- A load port reads a pod's type from pads under its base: each pad is either high or low. This piece turns a high pad into a low one.
- Heights count from the port plane, in mm.
- The pad is a flat disc about 18 across, its underside at 11 and 2.5 thick, with an 8 mm hole through its middle.
- The sensor needs a flat, closed face at height 2, centred on that hole. It pushes lightly upward.
- Above the pad is a round well, 12.8 across at its floor, open up to height 19.
- It goes in by hand from below, without tools, and must not drop out in handling or washing.
- Ultrapure water, then drying at 60 °C. It lies outside the wafer space.
- Needed: 100,000 a year.

The plug has to fill 9 mm between pad and sensor level and stay in a plain hole. One snap-in piece of injection-moulded PC does this without a screw.

A head 12 across carries the sensing face and bears on the pad round the hole, so the sensor's push never loads the snap. Above it, two legs 4.6 wide pass through the hole. Their barbs measure 8.8 across, so each leg bends in by 0.4. The barbs' undersides are square and sit 0.2 above the pad.

The slit between the legs runs down into the head and stops 2 short of the face, which stays closed. If it ended at the top of the head, only 2.9 of leg would bend: 1.5 x 1.8 x 0.4 / 2.9² = 13% strain, too much for PC. With the deeper slit, the halves of the head bend too.

Two slides form the waist under the barbs.

The model, in build123d:

```python
"""Info plug."""

from math import radians, tan
from build123d import *

DRAFT = 1
THIN = 2.5
PAD_Z = 2
INFO_Z = 11
PLUG_D = 8
PLUG_HEAD, PLUG_SLIT, BARB = 12, 4.4, 0.5
UP, CUT, KEEP = (Align.CENTER, Align.CENTER, Align.MIN), Mode.SUBTRACT, Mode.INTERSECT


def rect(width, height, radius=0):
    with BuildSketch() as sketch:
        RectangleRounded(width, height, radius) if radius else Rectangle(width, height)
    return sketch.sketch


def boss(d, z0, z1, mode=Mode.ADD, draft=DRAFT):
    """A round boss or pocket, d across at z0, that narrows toward z1."""
    with Locations(Pos(Z=z0) * Rot(X=180 * (z1 < z0))):
        Cone(d / 2, d / 2 - abs(z1 - z0) * tan(radians(draft)), abs(z1 - z0), align=UP, mode=mode)


def drafted(outline, z0, z1, draft=DRAFT):
    """A pad, rib or pocket with that outline at z0, that narrows toward z1."""
    face = outline.face() if (outline.face().normal_at().Z > 0) == (z1 > z0) else -outline.face()
    return Solid.extrude_taper(Pos(Z=z0) * face, (0, 0, z1 - z0), draft)


def turned(*points):
    """A solid of revolution through (r, z) points."""
    with BuildPart() as body:
        with BuildSketch(Plane.XZ):
            Polygon(*points, align=None)
        revolve(axis=Axis.Z)
    return body.part


stem, hook = PLUG_D / 2 - 0.1, INFO_Z + THIN + 0.2
with BuildPart() as plug:
    add(turned((0, INFO_Z), (stem, INFO_Z), (stem, hook), (stem + BARB, hook), (stem + BARB, hook + 0.4), (stem - 0.4, hook + 2), (0, hook + 2)))
    add(drafted(rect(4.6, 2 * PLUG_D), INFO_Z, hook + 2), mode=KEEP)
    boss(PLUG_HEAD, PAD_Z, INFO_Z)
    add(drafted(rect(2 * PLUG_HEAD, PLUG_SLIT), hook + 2, PAD_Z + 2), mode=CUT)  # two legs, which snap through the pad

result = plug.part
```
